- Job: join a removable wing to the round hull of an underwater glider and set its angle.
- Datum: hull axis; x outward, y aft from the wing's leading edge, z down. The wing plane is z = 0.
- Hull: painted laminate tube, 200 mm outside diameter. It may not be drilled through. Two 3 mm dowels stand 6 mm proud of it at y = 10 and y = 110.
- Wing: symmetric section, 120 mm chord, 10 mm thick. Its inner end is at x = 106 and its tip at x = 1,000. It has M4 threads at x = 126, y = 39 and y = 58, reached from below.
- Load: 50 N up or down at the wing tip.
- Sea and fresh water to 100 m, in sunlight. The wing is taken off for every transport.
- Two a year.

The tube may not be pierced, so the root is a shoe glued to its side. A tip load of 50 N at about 0.9 m gives 45 N·m. Over an oval glued patch of about 150 × 80 mm that is some 0.5 MPa at the edge, low enough for epoxy, though the bond should be proved.

The shape blends from this broad foot to a 130 × 26 mm mouth at x = 166, with a wing-shaped socket 60 mm deep. At two a year such a form suits printed PA12, which needs no mould; it is then painted.

The socket has 0.3 mm play all round, save on the flats of the section, so that a painted wing slides in. Two 3.3 mm holes take the dowels, 100 mm apart, which fix place and incidence while the glue sets. The wing screws enter through 9 mm wells from below and seat 8 mm under the wing plane. That leaves 3 mm of nylon under each head: enough to hold the wing in, but not to take the bending as well. With play on the flats too it would have to: the screws would pull the wing onto the socket's lower face and leave 0.6 mm above it, so 50 N upward at the tip would lever on the wing's inner end, 20 mm from the screws, and pull them with 50 × 894 / 20 = 2,200 N, or 1,100 N each. Under a 7.6 mm head with a 4.5 mm hole that is some 38 MPa, close to the yield of PA12 at about 45 MPa. So a pad 34 mm wide and 0.3 mm high runs the socket's full depth on either flat, above and below the wing, and the socket takes the bending: 50 N at the tip, 864 mm from the socket's middle, presses on the pads' ends with 6 × 50 × 864 / (34 × 60²), some 2 MPa. The pads are sanded until the wing just slides in; if a print comes out wide, the upper one is first built up with epoxy.

The model, in build123d:

```python
"""Starboard root. A shoe bonded to the tube over 150 x 80, with a socket for the wing; two dowels set its place and incidence; z points down."""

from collections import namedtuple
from math import radians, tan
from build123d import *

HULL_D = 200
WING_CHORD = 120
WING_T = 10
WING_ROOT = 106
ROOT_SECTIONS = [(76, 160, 84, 12), (100, 150, 70, 11), (130, 136, 42, 5), (166, 130, 26, 0)]  # distance from the axis, chord, thickness, drop
ROOT_DOWELS = (10, 110)
WING_SCREWS, WING_SPOTFACE = [(20, 39), (20, 58)], 8  # from the panel's root and leading edge, on the underside
FOIL_NOSE, FOIL_FLAT, FOIL_EDGE = 0.25, 0.55, 1  # where the flat of the section starts and ends, and its trailing edge
BOND = 0.15
PRINT_PLAY = 0.3
SOCKET_PAD_W = 34  # within the flat of the section
DOWEL_D = 3
DOWEL_L = 10
CLEAR = {3: 3.4, 4: 4.5, 5: 5.5, 6: 6.6}
UP = (0, 1, 0)
STARBOARD = (1, 0, 0)
FROM_TOP = (Align.CENTER, Align.CENTER, Align.MAX)


def facing(origin, way):
    """A plane whose z points along way; its y stays along UP where it can. UP is the part's +y, which here points aft."""
    across = Vector(UP).cross(Vector(way))
    return Plane(origin=origin, x_dir=across if across.length > 1e-6 else STARBOARD, z_dir=way)


def top(z):
    return Plane.XY.offset(z)


def about(centre, spots):
    return [(centre[0] + x, centre[1] + y) for x, y in spots]


Holes = namedtuple("Holes", "kind face spots d depth blind pitch mouth")
CENTRE = [(0, 0)]


def drilled(face, spots, d, depth, blind=False, mouth=0):
    return Holes("drill", face, spots, d, depth, blind, 0, mouth)


def pocketed(face, spots, d, depth):
    return Holes("pocket", face, spots, d, depth, True, 0, 0)


def core_of(holes):
    """Diameter and full depth of the drilled hole: a blind thread is drilled three pitches deeper, or the share of them that blind says."""
    return round(holes.d - holes.pitch, 1), holes.depth + 3 * holes.pitch * holes.blind


def make_holes(table):
    for holes in table:
        core, deep = core_of(holes)
        with Locations(holes.face), Locations(*holes.spots):
            Cylinder(holes.d / 2, holes.depth, align=FROM_TOP, mode=Mode.SUBTRACT)
            if holes.mouth:
                Cone(holes.d / 2, holes.mouth / 2, (holes.mouth - holes.d) / 2, align=FROM_TOP, mode=Mode.SUBTRACT)
            if holes.blind and holes.kind in ("drill", "tap"):
                Cylinder(core / 2, deep, align=FROM_TOP, mode=Mode.SUBTRACT)
                with Locations((0, 0, -deep)):
                    Cone(0, core / 2, core / 2 / tan(radians(59)), align=FROM_TOP, mode=Mode.SUBTRACT)


def foil(chord, thickness, play=0.0):
    """Symmetric section in the YZ plane, leading edge at y = 0: an elliptic nose, a flat and a tapered tail."""
    nose, flat, half, edge = FOIL_NOSE * chord, FOIL_FLAT * chord, thickness / 2 + play, FOIL_EDGE / 2 + play
    with BuildSketch(Plane.YZ) as section:
        with Locations((nose, 0)):
            Ellipse(nose + play, half)
        split(bisect_by=Plane.YZ.offset(nose), keep=Keep.BOTTOM)
        with BuildLine():
            Polyline((flat, half), (nose, half), (nose, -half), (flat, -half))
            TangentArc((flat, -half), (chord + play, -edge), tangent=(1, 0))
            Line((chord + play, -edge), (chord + play, edge))
            TangentArc((flat, half), (chord + play, edge), tangent=(1, 0))
        make_face()
    return section.sketch


with BuildPart() as root:
    for x, chord, thickness, drop in ROOT_SECTIONS:
        with BuildSketch(Plane.YZ.offset(x)), Locations((WING_CHORD / 2, drop)):
            Ellipse(chord / 2, thickness / 2)
    loft()
    Cylinder(HULL_D / 2 + BOND, 4 * WING_CHORD, rotation=(90, 0, 0), mode=Mode.SUBTRACT)
    extrude(Pos(WING_ROOT, 0, 0) * foil(WING_CHORD, WING_T, PRINT_PLAY), HULL_D / 2, dir=STARBOARD, mode=Mode.SUBTRACT)
    # Pads take up the play above and below the wing, so that the socket takes its bending and not the screws; sanded to fit. They reach into the wall behind them.
    with Locations(*[(WING_ROOT, (FOIL_NOSE + FOIL_FLAT) * WING_CHORD / 2, side * (WING_T / 2 + 1)) for side in (1, -1)]):
        Box(ROOT_SECTIONS[-1][0] - WING_ROOT, SOCKET_PAD_W, 2, align=(Align.MIN, Align.CENTER, Align.CENTER))
    make_holes([drilled(facing((WING_ROOT, y, 0), STARBOARD), CENTRE, DOWEL_D + PRINT_PLAY, DOWEL_L) for y in ROOT_DOWELS])
    screws = about((WING_ROOT, 0), WING_SCREWS)
    make_holes([pocketed(top(HULL_D / 4), screws, 9, HULL_D / 4 - WING_SPOTFACE), drilled(top(WING_SPOTFACE), screws, CLEAR[4], WING_SPOTFACE)])

result = root.part
```
